A robot vacuum has two push buttons side by side, 22 mm apart. Each passes a fingertip's push through the top cover to a small switch. Heights count from the underside of the deck, positions from the button's centre.

- The hole through deck and panel is 13.6 mm across; the panel's top is at +5.0.
- The switch's plunger is on the centre, with its top at +0.3. It clicks after 0.25 mm.
- An ABS peg, 3 mm in diameter, hangs from the deck 16 mm behind the centre and reaches down to -2.4. It is the only anchor.
- The button must return by itself, must not rattle and must not come out upward.
- It should add less than 1 N to the switch's own force.
- Dust and damp hands; 100,000 a year.

One moulding can be cap, spring and anchor. The 13 mm cap leaves 0.3 mm all round and stands 0.3 mm proud, so a finger finds it. A 15 mm flange under the deck keeps it in.

From the flange, an arm 4 wide and 1.2 thick runs back to a ring on the peg. About 5 mm of it is free to bend, which gives 0.4 mm per newton at the cap. The 0.25 mm click therefore adds 0.6 N, at a stress of 0.6 x 12.75 / 0.96 = 8 MPa.

I choose ABS because the peg is ABS: its end stands 1.2 mm through the ring and is welded over it. Acetal would spring better but would not weld to it. The cap is hollow, with 1.3 mm walls against sink marks, and a cross of two 0.8 mm ribs in its middle, 2.2 mm across, meets the plunger. A solid 2.2 mm pin would be thicker than the 1.3 mm top it stands on, and would leave a sink mark in the middle of the cap. It is injection moulded and gated at the hidden ring.

The part in CadQuery (millimetres):

```python
"""Button. A cap on a springy arm, whose ring is welded on a peg under the deck.
Here z counts from the floor that the robot stands on; the deck's underside is at CEILING_Z = 69.5."""

import cadquery as cq

DRAFT = 1
WALL = 2.5
PEG_D = 3
DECK_Z = 72
CEILING_Z = DECK_Z - WALL
TRIM_Z = DECK_Z + WALL
BUTTON_D = 13
BUTTON_ARM = 16
BUTTON_T = 1.2
BUTTON_BOARD_Z = 64.5
SWITCH_H = 5.3

low, top = CEILING_Z - BUTTON_T, TRIM_Z + 0.3

# flange, arm and ring
button = (
    cq.Workplane("XY", origin=(0, 0, low))
    .circle((BUTTON_D + 2) / 2)
    .extrude(BUTTON_T)
    .moveTo(0, BUTTON_ARM / 2)
    .slot2D(BUTTON_ARM + 4, 4, 90)
    .extrude(BUTTON_T)
    .moveTo(0, BUTTON_ARM)
    .circle(6.5 / 2)
    .extrude(BUTTON_T)
)

cap = (
    cq.Workplane("XZ")
    .polyline([(0, low), (BUTTON_D / 2, low), (BUTTON_D / 2 - 0.1, top), (0, top)])
    .close()
    .revolve(360, (0, 0), (0, 1))
    .faces(">Z")
    .edges()
    .fillet(0.8)
)

hollow = (
    cq.Workplane("XY", origin=(0, 0, low))
    .circle((BUTTON_D - 2.6) / 2)
    .extrude(top - 1.3 - low, taper=2)
)

button = button.union(cap).cut(hollow)

# a cross of thin ribs meets the plunger, as a solid pin would leave a sink mark on the cap
rib_h = top - 1 - (BUTTON_BOARD_Z + SWITCH_H)
for angle in (0, 90):
    rib = (
        cq.Workplane("XY", origin=(0, 0, top - 1))
        .slot2D(1.4 + 0.8, 0.8, angle)
        .extrude(-rib_h, taper=DRAFT)
    )
    button = button.union(rib)

peg_hole = (
    cq.Workplane("XY", origin=(0, BUTTON_ARM, low))
    .circle(PEG_D / 2)
    .extrude(BUTTON_T)
)

result = button.cut(peg_hole)
```
